A robot vacuum cleaner's side brush turns at 150 rpm below a 27 mm hole in the chassis, and its two-stage gear drive needs a case that holds the gears, guides the output shaft and keeps floor dust out of the body. With the origin on the output axis at the chassis's upper face, the output bush of 6 x 10 x 6 mm stands from 0 to 6 mm, the output gear from 6.3 to 10.3 mm, the idler's wheel at (2.4, -17.3) from 10.7 to 13.7 mm, both 15.4 mm in radius, and the idler's 2 x 12 mm pin starts at 3 mm; a flat cover, which carries the motor at (-13.2, -8.3) with screw heads within 11 mm of its shaft, closes the case at 14.3 mm. Two posts for 2.6 mm screws end at 11.8 mm, at (-10.6, -33.1) and (19.3, 7), the brush's socket reaches up to -1 mm, a jam gives 0.15 N m at the output, and 100,000 are made a year.

At 0.15 N m the teeth push with 0.15 / 0.015 = 10 N, which a 1.5 mm ABS wall carries easily. The case is moulded as a cup of three overlapping rounds, 0.5 to 0.6 mm clear of the gears. Its corners are rounded 0.75 mm inside and 2.25 mm outside, so the wall stays even.

The bush sits in a 13.4 mm boss that reaches below the floor. Its seat grips over the lowest 2 mm and widens above, so the bush starts easily; a 0.8 mm shoulder stops it, and the gear above keeps it in.

Round the boss hangs a skirt 28 mm across. It meets the chassis just outside the 27 mm hole and closes it without a separate seal.

The idler's pin is pressed 2 mm into a blind seat. Two ears, 6.4 mm wide and 2.5 mm thick, rest on the posts, and the same screws clamp cover and case.

The part in OpenSCAD (millimetres):

```openscad
// Brush gear case, drawn in the robot's coordinates: the output axis stands at BRUSH, and the chassis's upper face lies at z = DISH_Z + FLOOR = 22.5.

$fn = 180;

eps = 0.01;

FLOOR = 3;
DRAFT = 0.6;
STEEP = 1;
PIN_TIGHT = 0.03;
BUSH_TIGHT = 0.08;  // interference of a bush
SEAT_FLOOR = 0.8;  // the floor or shoulder that a bush or a pin stands on
CLEAR = 2.9;
CASE_WALL = 1.5;
CASE_CORNER = 0.75;
GEAR_ROOM = 0.6;
SHIFT = 0.25;
PIN_D = 2;
OUTPUT_BOSS = 13.4;
BRUSH = [-91, 86];
DISH_Z = 19.5;
DISH_HOLE = 27;
BRUSH_STAGES = [[0.5, 12, 60], [0.5, 10, 60]];  // module, pinion, wheel
BRUSH_TRAIN = [278, 150];  // ways from output to idler to motor
BRUSH_CASE_Z = 26;
BRUSH_CASE_TOP = 36.8;
BRUSH_SCREWS = [[-101.6, 52.9], [-71.7, 93]];
BRUSH_EAR_Z = 34.3;
BRUSH_BUSH = [6, 10, 6];  // inside, outside, length
BRUSH_PIN_Z = 25.5;

function polar(r, angle, about = [0, 0]) = about + r * [cos(angle), sin(angle)];
function lean(height, draft = DRAFT) = height * tan(draft);
function reach(stage) = stage[0] * (stage[1] + stage[2]) / 2;
function tip_r(module_size, count, shift) = module_size * (count / 2 + 0.95 + shift);
function wheel_r(stage) = tip_r(stage[0], stage[2], -SHIFT);

// The shafts of the gear train from its output to its motor.
IDLER = polar(reach(BRUSH_STAGES[1]), BRUSH_TRAIN[0], BRUSH);
MOTOR = polar(reach(BRUSH_STAGES[0]), BRUSH_TRAIN[1], IDLER);

BRUSH_LOBES = [
    [BRUSH, wheel_r(BRUSH_STAGES[1]) + GEAR_ROOM],
    [IDLER, wheel_r(BRUSH_STAGES[0]) + GEAR_ROOM],
    [MOTOR, 11.8]
];
BRUSH_BUSH_Z = BRUSH_CASE_Z - 3.5;
floor_z = BRUSH_CASE_Z + CASE_WALL;

// A disc drawn from start to end, narrowing by its draft.
module prism(d, start, end, draft = DRAFT) {
    far = d - 2 * lean(abs(end - start), draft);
    translate([0, 0, min(start, end)])
        cylinder(h = abs(end - start), d1 = end > start ? d : far, d2 = end > start ? far : d);
}

// A drafted disc whose lower end has a rounded edge: the outside of a cup, or the room in it.
module cupped(r, top, bottom, corner, over = 0) {
    steps = 24;
    middle = r - lean(top - bottom - corner) - corner / cos(DRAFT);
    rotate_extrude()
        polygon(concat(
            [[0, bottom]],
            [for (i = [0:steps])
                let (a = -90 + (90 - DRAFT) * i / steps)
                [middle + corner * cos(a), bottom + corner + corner * sin(a)]],
            [[r + lean(over), top + over], [0, top + over]]
        ));
}

// The wall round a row of gears, or the room in it.
module lobed(grow, top, bottom, corner, over = 0) {
    for (lobe = BRUSH_LOBES)
        translate(lobe[0])
            cupped(lobe[1] + grow, top, bottom, corner, over);
}

module ear(at, root) {
    hull()
        for (p = [at, root])
            translate(p)
                prism(6.4, BRUSH_CASE_TOP, BRUSH_EAR_Z, STEEP);
}

// A skirt that closes the chassis, and the output boss within it, with rounded roots.
module skirt_and_boss() {
    skirt_z = DISH_Z + FLOOR;
    boss_z = BRUSH_BUSH_Z - SEAT_FLOOR;
    skirt_lean = lean(BRUSH_CASE_Z - skirt_z, STEEP);
    skirt_r = (DISH_HOLE + 1.2) / 2;
    room_r = (DISH_HOLE - 2) / 2;
    boss_r = OUTPUT_BOSS / 2;
    rotate_extrude()
        offset(r = -CASE_CORNER) offset(delta = CASE_CORNER)
            polygon([
                [2, boss_z],
                [boss_r - lean(BRUSH_CASE_Z - boss_z, STEEP), boss_z],
                [boss_r, BRUSH_CASE_Z],
                [room_r - skirt_lean, BRUSH_CASE_Z],
                [room_r, skirt_z],
                [skirt_r - skirt_lean, skirt_z],
                [skirt_r, BRUSH_CASE_Z],
                [skirt_r + 0.9, BRUSH_CASE_Z],
                [skirt_r + 0.9, BRUSH_CASE_Z + CASE_WALL / 2],
                [2, BRUSH_CASE_Z + CASE_WALL / 2]
            ]);
}

// The seat of an output bush, with a shoulder under it; the gear keeps it in.
// It grips on a straight land at its bottom, and widens from there to its mouth.
module output_seat(bottom, bush_sizes, straight = 2) {
    hole_r = (bush_sizes[0] + 1.4) / 2;
    seat_r = (bush_sizes[1] - BUSH_TIGHT) / 2;
    mouth = bottom + bush_sizes[2];
    mouth_r = seat_r + lean(bush_sizes[2] - straight);
    rotate_extrude()
        polygon([
            [0, bottom - SEAT_FLOOR - eps],
            [hole_r, bottom - SEAT_FLOOR - eps],
            [hole_r, bottom],
            [seat_r, bottom],
            [seat_r, bottom + straight],
            [mouth_r, mouth],
            [mouth_r, mouth + eps],
            [0, mouth + eps]
        ]);
}

difference() {
    union() {
        difference() {
            union() {
                lobed(CASE_WALL, BRUSH_CASE_TOP, BRUSH_CASE_Z, CASE_CORNER + CASE_WALL);
                ear(BRUSH_SCREWS[0], IDLER);
                ear(BRUSH_SCREWS[1], BRUSH);
            }
            lobed(0, BRUSH_CASE_TOP, floor_z, CASE_CORNER, eps);
        }
        translate(BRUSH) skirt_and_boss();
        translate(IDLER) prism(4.4, floor_z - 0.1, BRUSH_PIN_Z - SEAT_FLOOR, STEEP);
        translate(BRUSH) prism(OUTPUT_BOSS, floor_z - 0.1, BRUSH_BUSH_Z + BRUSH_BUSH[2], 0);
    }
    translate(BRUSH) output_seat(BRUSH_BUSH_Z, BRUSH_BUSH);
    translate(IDLER) prism(PIN_D - PIN_TIGHT, BRUSH_PIN_Z, floor_z + eps, 0);
    for (at = BRUSH_SCREWS)
        translate(at) prism(CLEAR, BRUSH_EAR_Z - eps, BRUSH_CASE_TOP + eps, 0);
}
```
